Houses an air gripper's cylinder and linkage. Heights in mm from the base.
- Host: M6 screws at -30°, 90°, 210°, or M5 from above; 5 mm dowels at 0°, 180°; 50.8 circle.
- Cylinder: 28.575 bore, floor at 4, M5 port at each end.
- End cap: 33.9 rim from 38.2 to 42.2, under a DIN 472 35 × 1.5 ring.
- Jaws at -90°, 30°, 150°: 20.72 wide, swinging 90° outward on 4.77 × 34.9 pins at radius 23, height 66.9, with a 3 wide locking groove 14.2 from the middle.
- Yoke, from 54.5 up: 6.3 round-ended lugs centred on radius 18 at -30°, 210°; shoe of radius 18.45 at 90°.
- Plate on top, at 83.9: M5 screws above the host's, 3 mm dowels at -12°, 192°, same circle.
- Two 4 × 18 sensors, removable when mounted.
- 8 bar; 5.6 kN per pivot, 2.2 kN per guide. Within 75 diameter. 300 yearly.

Cylinder, cap seat and linkage chamber share one axis, so the body is turned and bored in one chucking from 7075-T6 bar, then milled. Hard anodising gives the windows and guide grooves a wearing face. The bore is honed afterwards, and the pin holes are plugged during coating.

The 61.91 mm barrel leaves three posts between windows 20.8 mm wide. At 5.6 kN, the post with the pin's locking groove bears 2,800 / (4.77 × 3.75) = 157 MPa, well inside the alloy's strength.

The M6 threads run up into a recess in each post. Its flat foot seats an M5 head, so the same holes serve both ways of mounting. The recess floor is 20.3 mm from the axis, which leaves 1.8 mm to the circlip's groove.

Two keyhole slots hold the sensors. They widen at the window's sill, so a sensor comes out there while the base is bolted down.

CAD program (CadQuery, mm):

```python
"""Body."""

from math import cos, radians, sin
import cadquery as cq

BODY_D, BODY_H, EDGE = 61.91, 83.9, 0.3
BODY_R = BODY_D / 2
JAW_ANGLES = (-90, 30, 150)
POST_ANGLES = tuple(a + 60 for a in JAW_ANGLES)
WINDOW_W, SILL_Z, CHAMBER_D = 20.8, 46, 37
PIVOT_R, PIVOT_Z, PIVOT_HOLE_D = 23, 66.9, 4.78
SPOTFACE_D, SPOTFACE_AT = 6.35, 16.3
PIN_SCREW_AT = 14.2
PIN_SCREW_THREAD = 3
KEY_HOLE_D, KEY_HOLE_L = 3.3, 8  # plain hole above that screw's thread
RECESS_W, RECESS_TOP, RECESS_FLOOR_R = 10.2, 52.2, 20.3
FOOT_W, FOOT_H, FOOT_Z, FOOT_FLOOR_R = 15.4, 4.6, 10.9, 20
PORT_ANGLE, PORT_ZS, PORT_CHAMFER = -60, (6.3, 36.6), 0.4
PORT_THREAD, PORT_THREAD_L, PORT_DRILL_L, AIRWAY_D = 5, 6, 8, 1.6  # M5 x 0.8 ports for fittings set in thread sealant, depths
BORE_D, BORE_Z = 28.575, 4  # blind 1.125 in cylinder
SEAT_D, SEAT_Z = 34, 38.2  # seat of the end cap
THROAT_D, RING_GROOVE_D, RING_GROOVE_W = 35, 37, 1.6  # bore and groove to DIN 472
SEAL_LEAD = (0.5, 1)  # lead-in for seals, radial and axial
GUIDE_ANGLES, GUIDE_R, GUIDE_D, GUIDE_Z = POST_ANGLES[::2], 18, 6.4, RECESS_TOP + 2  # two half-round guide grooves
BOLT_R, MOUNT_THREAD = 25.4, 6  # host face: three M6 on a 50.8 circle, through into the recesses
BASE_DOWEL_ANGLES, BASE_DOWEL_D, BASE_DOWEL_L = (0, 180), 5.02, 10  # slip fit for ISO 8734 dowels of 5
SLOT_ANGLE, SLOT_R, SLOT_OFFSETS = JAW_ANGLES[2], 22.5, (-4, 4)  # keyhole slots for 4 mm round sensors
SLOT_D, SLOT_L, SLOT_MOUTH_W, SLOT_ENTRY_W = 4.2, 39.5, 3, 4.4
TAP_DRILL = {3: 2.5, 4: 3.3, 4.826: 4.05, 5: 4.2, 6: 5.1}
DRILL_POINT = 0.182  # height of a 140 degree point, in diameters
NOTCH_R = 11
SEAM = 0.2
SCREW_THREAD = 5
SCREW_THREAD_L, SCREW_DRILL_L = 10, 12.5
DOWEL_ANGLES = (POST_ANGLES[0] + 18, POST_ANGLES[2] - 18)  # two dowels locate the plate
DOWEL_D = 3
DOWEL_PRESS_D = 2.98
DOWEL_IN_BODY = 5
CAP_T = 4
RING_Z = SEAT_Z + CAP_T


def polar(angle, r, z=0, side=0):
    a = radians(angle)
    return (r * cos(a) - side * sin(a), r * sin(a) + side * cos(a), z)


def facing(angle, r):
    """The plane at radius r that looks outward, with its Y upward."""
    return cq.Plane(origin=polar(angle, r), xDir=polar(angle + 90, 1), normal=polar(angle, 1))


def turned(*points):
    """A turned solid from (radius, height) corners."""
    return cq.Workplane("XZ").polyline(points).close().revolve(360, (0, 0, 0), (0, 1, 0))


def blind_hole(d, depth, drill_d, drill_depth, edge=EDGE):
    """A tapped or reamed hole down from the origin, with its pilot and the drill's point."""
    mouth = [(d / 2 + edge, 0), (d / 2, -edge)]
    step = [(d / 2, -depth), (drill_d / 2, -depth)] if d > drill_d else []
    return turned((0, 0), *mouth, *step, (drill_d / 2, -drill_depth), (0, -drill_depth - DRILL_POINT * drill_d))


def placed(tool, points, plane="XY"):
    """Copies of a tool at points of a plane."""
    return cq.Workplane(plane).pushPoints(points).eachpoint(lambda loc: tool.val().moved(loc), True)


lead_r, lead_z = SEAL_LEAD
port = blind_hole(PORT_THREAD, PORT_THREAD_L, TAP_DRILL[PORT_THREAD], PORT_DRILL_L, PORT_CHAMFER)
key_hole = blind_hole(KEY_HOLE_D, KEY_HOLE_L, KEY_HOLE_D, KEY_HOLE_L)
screw_hole = blind_hole(SCREW_THREAD, SCREW_THREAD_L, TAP_DRILL[SCREW_THREAD], SCREW_DRILL_L)
plate_dowel_hole = blind_hole(DOWEL_PRESS_D, DOWEL_IN_BODY, DOWEL_D - 0.2, DOWEL_IN_BODY + 1)
base_dowel_hole = blind_hole(
    BASE_DOWEL_D, BASE_DOWEL_L, round(BASE_DOWEL_D) - 0.2, BASE_DOWEL_L + 1
).rotate((0, 0, 0), (1, 0, 0), 180)
sensor_hole = blind_hole(SLOT_D, SLOT_L, SLOT_D, SLOT_L).rotate((0, 0, 0), (1, 0, 0), 180)

# Barrel with cylinder, cap seat, ring groove and linkage chamber
body = turned(
    (0, 0), (BODY_R - EDGE, 0), (BODY_R, EDGE), (BODY_R, BODY_H - SEAM), (BODY_R - SEAM, BODY_H),
    (CHAMBER_D / 2 + lead_r, BODY_H), (CHAMBER_D / 2, BODY_H - lead_z),
    (CHAMBER_D / 2, SILL_Z), (THROAT_D / 2 + EDGE, SILL_Z), (THROAT_D / 2, SILL_Z - EDGE),
    (THROAT_D / 2, RING_Z + RING_GROOVE_W), (RING_GROOVE_D / 2, RING_Z + RING_GROOVE_W), (RING_GROOVE_D / 2, RING_Z),
    (SEAT_D / 2 + lead_r, RING_Z), (SEAT_D / 2, RING_Z - lead_z), (SEAT_D / 2, SEAT_Z),
    (BORE_D / 2 + lead_r, SEAT_Z), (BORE_D / 2, SEAT_Z - lead_z), (BORE_D / 2, BORE_Z), (0, BORE_Z),
)

# Jaw windows, chamfered at the top face
for a in JAW_ANGLES:
    window = (
        cq.Workplane(facing(a, NOTCH_R))
        .polyline([
            (-WINDOW_W / 2, SILL_Z), (WINDOW_W / 2, SILL_Z),
            (WINDOW_W / 2, BODY_H - EDGE), (WINDOW_W / 2 + EDGE, BODY_H),
            (-WINDOW_W / 2 - EDGE, BODY_H), (-WINDOW_W / 2, BODY_H - EDGE),
        ])
        .close()
        .extrude(BODY_R)
    )
    body = body.cut(window)

# Guide grooves
guide = turned(
    (0, GUIDE_Z), (GUIDE_D / 2, GUIDE_Z), (GUIDE_D / 2, BODY_H - EDGE), (GUIDE_D / 2 + EDGE, BODY_H), (0, BODY_H)
)
body = body.cut(placed(guide, [polar(a, GUIDE_R) for a in GUIDE_ANGLES]))

# Pivot holes, spot-faced where drill and pin enter
pivot_hole = turned(
    (0, -BODY_R), (PIVOT_HOLE_D / 2, -BODY_R),
    (PIVOT_HOLE_D / 2, SPOTFACE_AT - EDGE), (PIVOT_HOLE_D / 2 + EDGE, SPOTFACE_AT),
    (SPOTFACE_D / 2, SPOTFACE_AT), (SPOTFACE_D / 2, SPOTFACE_AT + BODY_R), (0, SPOTFACE_AT + BODY_R),
)
for a in JAW_ANGLES:
    hinge = cq.Plane(origin=polar(a, PIVOT_R, PIVOT_Z), xDir=polar(a, 1), normal=polar(a + 90, 1))
    body = body.cut(placed(pivot_hole, [(0, 0)], hinge))

# Threads for the pins' set screws, down from the top face
body = body.cut(placed(key_hole, [polar(a, PIVOT_R, BODY_H, -PIN_SCREW_AT) for a in JAW_ANGLES]))
body = body.cut(
    cq.Workplane("XY", origin=(0, 0, PIVOT_Z))
    .pushPoints([polar(a, PIVOT_R, 0, -PIN_SCREW_AT) for a in JAW_ANGLES])
    .circle(PIN_SCREW_THREAD / 2)
    .extrude(BODY_H - PIVOT_Z)
)

# Recesses over the mounting holes, each with a flat foot for a screw's head
for a in POST_ANGLES:
    recess = (
        cq.Workplane(facing(a, RECESS_FLOOR_R))
        .moveTo(-RECESS_W / 2, FOOT_Z + FOOT_H / 2)
        .lineTo(RECESS_W / 2, FOOT_Z + FOOT_H / 2)
        .lineTo(RECESS_W / 2, RECESS_TOP - RECESS_W / 2)
        .threePointArc((0, RECESS_TOP), (-RECESS_W / 2, RECESS_TOP - RECESS_W / 2))
        .close()
        .extrude(BODY_R)
    )
    foot = (
        cq.Workplane(facing(a, FOOT_FLOOR_R))
        .pushPoints([(0, FOOT_Z + FOOT_H / 2)])
        .slot2D(FOOT_W, FOOT_H)
        .extrude(BODY_R)
    )
    body = body.cut(recess).cut(foot)

# Air ports: the lower opens the jaws, the upper closes them
port_points = [(0, z) for z in PORT_ZS]
body = body.cut(placed(port, port_points, facing(PORT_ANGLE, BODY_R)))
body = body.cut(
    cq.Workplane(facing(PORT_ANGLE, BODY_R)).pushPoints(port_points).circle(AIRWAY_D / 2).extrude(-BODY_R)
)

# Threads for the plate and the host
mount_hole = turned(
    (0, 0), (MOUNT_THREAD / 2 + EDGE, 0), (MOUNT_THREAD / 2, EDGE), (MOUNT_THREAD / 2, FOOT_Z), (0, FOOT_Z)
)
body = body.cut(placed(screw_hole, [polar(a, BOLT_R, BODY_H) for a in POST_ANGLES]))
body = body.cut(placed(mount_hole, [polar(a, BOLT_R) for a in POST_ANGLES]))

# Dowel holes in both end faces
body = body.cut(placed(plate_dowel_hole, [polar(a, BOLT_R, BODY_H) for a in DOWEL_ANGLES]))
body = body.cut(placed(base_dowel_hole, [polar(a, BOLT_R) for a in BASE_DOWEL_ANGLES]))

# Sensor slots, widened at the sill: with the jaws open a sensor comes out there while the base stays bolted down
body = body.cut(placed(sensor_hole, [polar(SLOT_ANGLE, SLOT_R, 0, side) for side in SLOT_OFFSETS]))
body = body.cut(
    cq.Workplane(facing(SLOT_ANGLE, SLOT_R))
    .pushPoints([(side, 0) for side in SLOT_OFFSETS])
    .rect(SLOT_MOUTH_W, 2 * SLOT_L)
    .extrude(BODY_R)
)
body = body.cut(
    cq.Workplane(facing(SLOT_ANGLE, SLOT_R - SLOT_ENTRY_W / 2))
    .pushPoints([(side, SILL_Z) for side in SLOT_OFFSETS])
    .slot2D(2 * (SILL_Z - SLOT_L) + SLOT_ENTRY_W, SLOT_ENTRY_W, 90)
    .extrude(BODY_R)
)

result = body
```
